A toy tank's front wheels aren't driven; each spins on a fixed axle that sticks out of the hull. Distances are from the tank's centreline, outward.

- The hull is in two halves that close round the axle. Inside, a slot about 6.8 mm wide and 2 mm thick starts at 18.9 mm, open toward the seam. The hull's outer wall, at 32.9 to 34.5 mm, has a hole 5.1 mm across.
- Wheel: plastic hub from 34.9 to 47.9 mm, bore 4.4 mm at its inner end and 4.15 mm at its outer end. It turns at up to 500 rpm and needs a few tenths of end play.
- An M2 × 6 screw with a 6.6 mm washer head keeps the wheel on.
- Load: 25 N across the axle, as far out as 52.5 mm.
- The axle must neither turn nor pull out.
- Needed: 200,000 a year.

Bending decides the material. At the shoulder, 34.8 mm out, the load's lever is 17.7 mm, and a 4 mm journal sees 25 × 17.7 / 6.3 = 70 MPa. That is easy for steel and too much for a plastic pin moulded on the hull. Cold heading suits a stepped pin at this volume and wastes little metal.

The journal is extruded from the wire, and the 5 mm shank fills the hull's hole. The head is upset, then trimmed to a 6.5 mm square, 1.8 mm thick. In its slot the square can't turn with the wheel, and it keeps the stub from pulling out.

The journal ends at 48.2 mm. The washer-head screw tightens against that end, not against the wheel, and leaves the hub 0.4 mm of end play. The M2 thread is 7 mm deep, so the 6 mm screw doesn't bottom.

The model, in CadQuery:

```python
"""Idler stub."""

import cadquery as cq

TRACK_Y = 43.5
HUB_END = -8.6
IDLER_SEAT = 4.4
END_PLAY = 0.3
SHAFT_D = 5
TAP_D = 2
TAP_DEPTH = 7
STUB_START, STUB_HEAD, STUB_HEAD_D, STUB_HEAD_T, STUB_D = 19, 6.5, 8.4, 1.8, 4
STUB_SHOULDER, STUB_END = TRACK_Y + HUB_END, TRACK_Y + IDLER_SEAT + END_PLAY


def turned(profile):
    """A body of revolution about z from its (radius, height) outline."""
    return cq.Workplane("XZ").polyline(profile).close().revolve(360, (0, 0, 0), (0, 1, 0))


def tapped_end(end):
    """M2, for a wheel screw."""
    core = (TAP_D - 0.4) / 2
    return turned([(0, end + 1), (TAP_D / 2, end + 1), (TAP_D / 2, end - TAP_DEPTH), (core, end - TAP_DEPTH), (core, end - TAP_DEPTH - 1), (0, end - TAP_DEPTH - 1.48)])


neck, r, journal = STUB_START + STUB_HEAD_T, SHAFT_D / 2, STUB_D / 2
shank = turned([(0, neck), (r, neck), (r, STUB_SHOULDER - 0.1), (journal, STUB_SHOULDER - 0.1), (journal, STUB_END - 0.3), (journal - 0.3, STUB_END), (0, STUB_END)])

head_plane = cq.Workplane("XY", origin=(0, 0, STUB_START))
head = (
    head_plane.rect(STUB_HEAD, STUB_HEAD)  # square, so that it can't turn in its seat
    .extrude(STUB_HEAD_T)
    .intersect(head_plane.circle(STUB_HEAD_D / 2).extrude(STUB_HEAD_T))
)

result = head.union(shank).cut(tapped_end(STUB_END))
```
